A depth camera has to ride beside a robot's gripper and look the way the fingers point. Datum: the middle of the tool face, z toward the fruit, x toward the camera.

The gripper's neck offers a flat pad at x = 48, 26 mm wide, from z = 72 to 122. It has M4 threads on its middle line at z = 86 and 108. The camera is 25 mm in x, 90 in y and 25 in z, and weighs 72 g. Its back belongs at z = 122, centred on x = 82. Two M3 threads in that back lie at y = ±22.5.

Twigs will catch the camera, so allow 50 N on it in any direction. Wet leaves and sun. We build two a year.

A knock on the camera tries to peel the bracket off its pad, so the bracket uses the pad's full 50 mm height. From there a solid wedge, 26 mm wide, runs out under the camera. A 50 N pull at the camera's end, 45 mm off the middle, levers on half the pad's width, so the two screws together see about 50 + 50 x 45 / 13 = 223 N.

The camera stands on a plate 20 x 58 x 4 mm at the wedge's end. Its holes, at y = ±22.5, lie outside the wedge, so a key reaches both screws from behind. Each wing stands out by 9.5 mm to its screw. A knock on the camera's end puts 75 N on one of them and bends it with 13 N/mm².

The M4 screws sit in 8.5 mm pockets that run through the wedge and leave 4 mm of material under each head. Sintered PA12 suits two a year and makes wedge, plate and pockets in one piece.

The model, in CadQuery:

```python
"""Camera bracket."""

import cadquery as cq

CLEARANCE = {2.5: 2.9, 3: 3.4, 4: 4.5, 5: 5.5, 6: 6.6, 8: 9, 10: 11}

CAMERA_PAD = 48
CAMERA_PAD_Z = 72
CAMERA_AT = (82, 0, 122)
BRACKET_SCREWS = [(0, 86), (0, 108)]  # y, z on the pad

x, _, z = CAMERA_AT

web = (
    cq.Workplane("XZ")
    .polyline([(CAMERA_PAD, CAMERA_PAD_Z), (CAMERA_PAD + 5, CAMERA_PAD_Z), (x + 10, z - 6), (x + 10, z), (CAMERA_PAD, z)])
    .close()
    .extrude(13, both=True)
)

plate = (
    cq.Workplane("XY", origin=(x, 0, z - 4))
    .rect(20, 58)
    .extrude(4)
    .edges("|Z")
    .fillet(5)
)

head_room = (
    cq.Workplane("YZ", origin=(CAMERA_PAD + 4, 0, 0))
    .pushPoints(BRACKET_SCREWS)
    .circle(8.5 / 2)
    .extrude(50)
)

bracket_holes = (
    cq.Workplane("YZ", origin=(CAMERA_PAD, 0, 0))
    .pushPoints(BRACKET_SCREWS)
    .circle(CLEARANCE[4] / 2)
    .extrude(4)
)

camera_holes = (
    cq.Workplane("XY", origin=CAMERA_AT)
    .pushPoints([(0, -45 / 2), (0, 45 / 2)])
    .circle(CLEARANCE[3] / 2)
    .extrude(-4)
)

result = web.union(plate).cut(head_room).cut(bracket_holes).cut(camera_holes)
```
